The machine's hood wants a bright coloured line along its lower front, to be recognised from across the hall. It isn't lit.

The hood's front is a flat painted steel sheet, 736 mm wide. Measured up from its bottom edge, two screw heads stand out from 48 mm on. The line should run the full width and not hang below the edge, where people take hold of the hood. It carries no load, but it gets wiped down, and the hall can warm by 20 K after fitting. We don't want any more holes in the hood. We make 60 machines a year, with one line on each.

Acrylic coloured right through keeps its colour where paint would wear from wiping, and the laser leaves a clean edge. The strip is 736 mm long, 16 high and 3 thick, with 1 mm corners. It sits from 4 to 20 mm above the hood's bottom edge, clear of the hand and of the screw heads.

With no holes allowed, it is stuck on with foam tape. Acrylic grows more than steel: over 20 K the difference is about 58 × 10⁻⁶ × 736 × 20 = 0.85 mm, or 0.43 at each end. A tape 0.8 mm thick can shear by that much; a hard glue would crack or let go at the ends.

CAD program (CadQuery, mm):

```python
"""Light strip, drawn where it sits on the machine: z is the height above the floor, and the hood's bottom edge lies at z = 1068.
The hood's front face is at y = HOOD_Y, and the strip stands before it, toward -y."""

import cadquery as cq

BAY_X = -24
HOOD_W = 736
HOOD_Y = -862
STRIP_Z = (1072, 1088)
TRIM = 3
TAPE = 0.8

light = (
    cq.Workplane("XZ", origin=(BAY_X, HOOD_Y - TAPE, sum(STRIP_Z) / 2))
    .rect(HOOD_W, STRIP_Z[1] - STRIP_Z[0])
    .extrude(TRIM)
    .edges("|Y")
    .fillet(1)
)

result = light
```
